A vibrating float hangs from a screeding head on four rubber mounts. The mounts must stand further apart than the float is wide enough to allow, or drag on its sole tips it. This part spreads them; there is one near each end of the float.

Front to back, from the float's front T-slot:
- T-slots for M10 nuts at 0 and 75 mm, in a flat top.
- Float edges at -43 and +138 mm.
- From +113 mm back, a thin steel blade lies in a rebate, 0.3 mm below the flat top. The heads of its screws, at +126 mm and 225 mm apart along the float, stand 3 mm above the flat top; the part sits between two of them.
- Mounts at -77 and +123 mm: 50 mm across, each with an M10 stud 12 mm long pointing down.

The float shakes ±1.5 mm at 50 Hz. The front mount has 80 N/mm, the rear one 160. Wet cement gets everywhere. Make 240 a year.

The shaking puts ±120 N on the front mount and ±240 N on the rear. The rear one pulls 48 mm behind the nearest screw, so bending is only about 12 N m, and strength does not set the section.

The studs do. Each is 12 mm long and needs thread along its whole length, so the bar is 12.7 mm thick and tapped M10 right through. A width of 50.8 mm carries the whole face of each mount. With that section the shaking causes about 11 MPa beside the screw hole, which 6061-T6 stands for a very long time.

It is sawn from flat bar to 250 mm, which ends flush with the mounts. Two plain 11 mm holes, 75 mm apart, take the screws into the T-slots. The underside stays flat: it clamps on the float's top and passes over the blade, between two of its screws, without touching it. Nothing is welded, so no heat weakens the alloy near the threads.

The part in CadQuery (millimetres):

```python
"""Outrigger."""

import cadquery as cq

PLATE13 = 12.7
CLEAR = {3: 3.4, 4: 4.5, 5: 5.5, 6: 6.6, 8: 9, 10: 11, 12: 13.5, 16: 17.5}  # clearance holes
FLOAT_SLOTS = (1305, 1380)
MOUNT_D = 50
MOUNT_XS = (1228, 1428)  # the rear mount is twice as stiff, so that the float's centre of mass hangs between them without tilt
OUTRIGGER_W = 50.8
OUTRIGGER_X = (MOUNT_XS[0] - MOUNT_D / 2, MOUNT_XS[1] + MOUNT_D / 2)


def make_outrigger():
    """Bolted across the float, it sets the rubber mounts 200 apart: the two bars together give 75 N m a degree against the drag on the sole.

    x runs from front to back, with the float's front T-slot at 1305; z = 0 is halfway up the bar.
    """
    bar = cq.Workplane("XY").box(OUTRIGGER_X[1] - OUTRIGGER_X[0], OUTRIGGER_W, PLATE13)
    bar = bar.translate((sum(OUTRIGGER_X) / 2, 0, 0))
    for xs, d in ((FLOAT_SLOTS, CLEAR[10]), (MOUNT_XS, 10)):
        holes = (
            cq.Workplane("XY")
            .pushPoints([(x, 0) for x in xs])
            .circle(d / 2)
            .extrude(PLATE13, both=True)
        )
        bar = bar.cut(holes)
    return bar


result = make_outrigger()
```
